There is an inspection hole in the belt cover on a welding robot's forearm. Through it a fitter looks at the toothed belt where it runs onto the motor pulley. The hole needs a closure that keeps spatter and dust out, stays put while the forearm swings and rolls, and can be taken off with a flat lever.

The hole is 56 mm in diameter. Round it, on the outside, is a flat seat 73 mm across, sunk 1.5 mm into the cover. Measured inward from that seat, the cover's wall is 3 mm thick and the end of the turning pulley is 11 mm away. The closure carries no load but its own weight and the forearm's acceleration. Make 300 a year.

With no load to carry, the cap can hold itself by friction, with no screws to lose. I turn it from 6061 bar in one simple shape, and mill one notch in its rim.

The spigot is 55.8 mm in diameter, 0.2 under the hole. It is 5 mm long, so it passes right through the 3 mm wall and still ends 6 mm short of the pulley. Its front edge is broken by 0.5 mm to start it in the hole.

A press fit is far too tight for a cap that must come off. With an overlap of 0.08 mm on 56, the two aluminium parts press on each other with about 70,000 x 0.08 / (2 x 56) = 50 MPa. Over 3 mm of wall that makes 26 kN, and at a friction of 0.15 it takes some 4 kN to move the cap, which would dent the cover and score the hole. So the spigot slips in, and holds by a nitrile O-ring, 53 x 1.5 mm, in a groove 2 mm wide and 53.6 mm across its floor, which starts 0.8 mm from the head. The hole squeezes the ring by 0.3 mm, which keeps dust out. Its friction, some tens of newtons, is ample: the cap weighs under 80 g, and pulls with only 4 N at five times its weight.

The head is 72 mm across and sits in the 73 mm seat, where it covers the joint against spatter. It is 4 mm thick in a recess of 1.5, so 2.5 mm of its edge stands proud. But its underside lies 1.5 mm below the cover's face with a gap of only 0.5 mm round it, so a lever can't get under a plain edge. A notch is therefore milled into the underside of the rim: 10 mm wide, 4 mm in from the edge and 2.5 mm high, so that it opens 1 mm above the cover's face. A blade 0.8 mm thick slopes in there until its tip stands on the seat, and lifts the rim as its handle is raised. Over the notch 1.5 mm of metal is left; a 3 mm head would leave only 0.5.

The cap is powder coated, but the spigot is masked, because a coating there would upset the fit.

The model, in build123d:

```python
"""Cover cap. z = 0 is the spigot's inner end, and z points out of the cover; the head lies on the seat at z = 5."""

import math
from typing import NamedTuple
from build123d import *

class Turned(NamedTuple):
    """A round piece along z from 0: its steps (diameter, up to z), outside and inside. nose: the diameter to which its far end tapers, to enter a lip seal."""
    outside: list
    inside: list
    nose: float = 0


EDGE = 0.5

NOSE_ANGLE = 20
NOSE_EDGE = 0.2
CAP_D = 72
CAP_HOLE = 56
CAP_HIGH = 4
CAP_PLAY = 0.2  # the spigot slips into its hole, and an O-ring holds it
SPIGOT_LONG = 5
RING_FLOOR, RING_WIDE, RING_LAND = 53.6, 2, 0.8  # groove for an O-ring 53x1.5: its floor's diameter, its width, and the land between it and the head
NOTCH_WIDE, NOTCH_DEEP, NOTCH_HIGH, NOTCH_CORNER = 10, 4, 2.5, 3  # for a flat lever, under the head's rim; a 6 mm cutter leaves the corners
COVER_CAP = Turned([(CAP_HOLE - CAP_PLAY, SPIGOT_LONG), (CAP_D, SPIGOT_LONG + CAP_HIGH)], [])


def point(axis, level, u=0, v=0):
    """The point at level on an axis; u and v are the other two coordinates, in the order x, y, z."""
    return Vector(*{"X": (level, u, v), "Y": (u, level, v), "Z": (u, v, level)}[axis[-1]])


def corners(axis, level, places):
    return Face(Wire.make_polygon([point(axis, level, *p) for p in places]))


def lathe(profile, mode=Mode.ADD):
    """Revolves (radius, z) points about z."""
    revolve(corners("Y", 0, profile), Axis.Z, mode=mode)


def contour(steps, inward, nose):
    """The (radius, z) points along the steps of a turned piece, each outer edge broken; inward is -1 outside and 1 in a bore."""
    points, start = [], 0
    for k, (d, end) in enumerate(steps):
        for z, along, other in ((start, 1, steps[k - 1][0] if k else None), (end, -1, steps[k + 1][0] if k + 1 < len(steps) else None)):
            edge = EDGE if other is None or (other - d) * inward > 4 * EDGE else 0
            points += [(d / 2 + inward * edge, z), (d / 2, z + along * edge)][::along] if edge else [(d / 2, z)]
        start = end
    if nose:
        d, end = steps[-1]
        edge, angle = (NOSE_EDGE, 45) if inward > 0 else ((d - nose) / 2, NOSE_ANGLE)
        points[-2:] = [(d / 2, end - edge / math.tan(math.radians(angle))), (d / 2 + inward * edge, end)]
    return points


def turn(piece):
    length = piece.outside[-1][1]
    lathe(contour(piece.outside, -1, piece.nose) + (contour(piece.inside, 1, piece.nose) or [(0, 0), (0, length)])[::-1])


with BuildPart() as cap:
    turn(COVER_CAP)
    top = SPIGOT_LONG - RING_LAND
    lathe([(d / 2, z) for d, z in ((RING_FLOOR, top - RING_WIDE), (CAP_HOLE, top - RING_WIDE), (CAP_HOLE, top), (RING_FLOOR, top))], Mode.SUBTRACT)  # O-ring groove
    with BuildSketch(Plane.XY.offset(SPIGOT_LONG - 1)):  # lever notch, cut from below the head
        with Locations((CAP_D / 2 - NOTCH_DEEP + NOTCH_WIDE / 2, 0)):
            RectangleRounded(NOTCH_WIDE, NOTCH_WIDE, NOTCH_CORNER)
    extrude(amount=1 + NOTCH_HIGH, mode=Mode.SUBTRACT)

result = cap.part
```
